- Clamps a link onto the square end of an axle, and closes the joint on the outside of a worn arm support.
- Datum: the floor of a round recess in the link, 28 mm across and 1.5 deep.
- The link's square hole opens in that floor, 14.9 across its rounded corners. The axle's end stays 0.5 below the floor.
- An M5 × 16 countersunk screw goes into the axle and needs at least 11 mm of thread. Its head is 11.2 across.
- Screw tension: about 4 kN, all of it passing to the link.
- Sleeves and straps brush past, so no edge may catch.
- It has to come off with one key, in rain and dirt. The yearly need is 100.

The screw must pull on the link and not on the axle. Because the axle ends 0.5 mm low, a flat disc resting on the recess floor does that by itself.

I make it 27.8 mm across, 0.2 mm under the recess, so it drops in centred. It bears on about 480 mm² round the square hole. At 4 kN that is under 9 MPa, so 6061-T6 is ample.

The thickness is 4 mm. The 90° countersink takes 2.85 mm of it and leaves a short straight hole below. The screw head ends flush, and 11.5 mm of its thread reaches into the axle.

The disc stands 2.5 mm out of the link, and a 1 mm chamfer keeps cloth from catching. It is turned and parted off from bar, with the countersink cut in the same setting.

The model, in CadQuery:

```python
"""Hub cap."""

import cadquery as cq

CLEAR = {3: 3.4, 4: 4.5, 5: 5.5}  # ISO 273 clearance holes
SINK = 2.24  # ISO 10642 head over its thread
CAP_SEAT = 28
CAP_T = 4
CAP_CHAMFER = 1
CAP_D = CAP_SEAT - 0.2

cap = (
    cq.Workplane("XY")
    .circle(CAP_D / 2)
    .extrude(CAP_T)
    .faces(">Z")
    .edges()
    .chamfer(CAP_CHAMFER)
    .faces(">Z")
    .workplane(origin=(0, 0, CAP_T))
    .cskHole(CLEAR[5], SINK * 5, 90)
)

result = cap
```
